A rocker switch has to stand upright at the tail of a small rover, where a child can press it with the rover closed. Please design its holder; we build 120 a year.

Datum: the upper face of the 3 mm acrylic deck, on the rover's centreline, in the plane of the switch's flange, with y pointing out of the tail. The switch snaps into a cut-out 13.7 x 8.5 mm in a panel 1.8 mm thick. Its flange is 15 x 10.5 mm, and its body reaches 10.5 mm inward, with solder tabs behind.

A circuit board passes 15 mm above the deck. Another lies beside the holder from x = 19 mm outward; from 15 mm inward of the datum it spreads in to x = 11.5 mm. Reckon with a finger pushing 10 N on the rocker. The deck may be drilled.

The snap fit depends on a true cut-out and an even 1.8 mm panel, so I print the stand in PETG with the panel flat on the bed. The cut-out's outline is then drawn in every layer instead of bridged, and a 0.5 mm chamfer leads the switch in.

The panel is 21.7 mm wide and 14.4 mm high, just under the board. The switch's centre is 7.8 mm up, which leaves 1.15 mm of panel between the cut-out and the 2.4 mm foot.

A finger pushes the panel inward, so a gusset at each side carries the force down to the foot's inner edge, 12 mm back. The switch's body fits between the gussets. The foot is 36 mm wide and has two 3.4 mm holes outside them, 28.4 mm apart, for M3 screws through the deck.

The model, in CadQuery:

```python
"""Switch stand. The origin lies on the deck, under the panel's outer face."""

import cadquery as cq

SIDES = (1, -1)
M3_CLEAR = 3.4
TYRE_D = 70
AXLE_Z = TYRE_D / 2
DECK_Z = AXLE_Z - 4  # upper face of the lower deck
SWITCH_Y, SWITCH_Z = 55, DECK_Z + 7.8
SWITCH_CUT = (13.7, 8.5)
SWITCH_PANEL = 1.8
STAND_W, STAND_H, STAND_D, STAND_FOOT = 36, 14.4, 12, 2.4
STAND_SCREWS = [(s * 14.2, SWITCH_Y - 7) for s in SIDES]

wall = SWITCH_CUT[0] + 8

foot = (
    cq.Workplane("XY", origin=(0, -STAND_D / 2, 0))
    .rect(STAND_W, STAND_D)
    .extrude(STAND_FOOT)
    .edges("|Z")
    .fillet(3)
)
screws = (
    cq.Workplane("XY")
    .pushPoints([(x, y - SWITCH_Y) for x, y in STAND_SCREWS])
    .circle(M3_CLEAR / 2)
    .extrude(STAND_FOOT)
)

panel = (
    cq.Workplane("XZ")
    .moveTo(0, STAND_H / 2)
    .rect(wall, STAND_H)
    .moveTo(0, SWITCH_Z - DECK_Z)
    .rect(*SWITCH_CUT)
    .extrude(SWITCH_PANEL)
    .faces(">Y")
    .edges("not (<X or >X or <Z or >Z)")
    .chamfer(0.5)
)

stand = foot.cut(screws).union(panel)
for s in SIDES:  # gussets
    gusset = (
        cq.Workplane("YZ", origin=(s * (wall - SWITCH_PANEL) / 2, 0, 0))
        .polyline([(0, 0), (0, STAND_H), (-SWITCH_PANEL, STAND_H), (-STAND_D, STAND_FOOT), (-STAND_D, 0)])
        .close()
        .extrude(SWITCH_PANEL / 2, both=True)
    )
    stand = stand.union(gusset)

result = stand
```
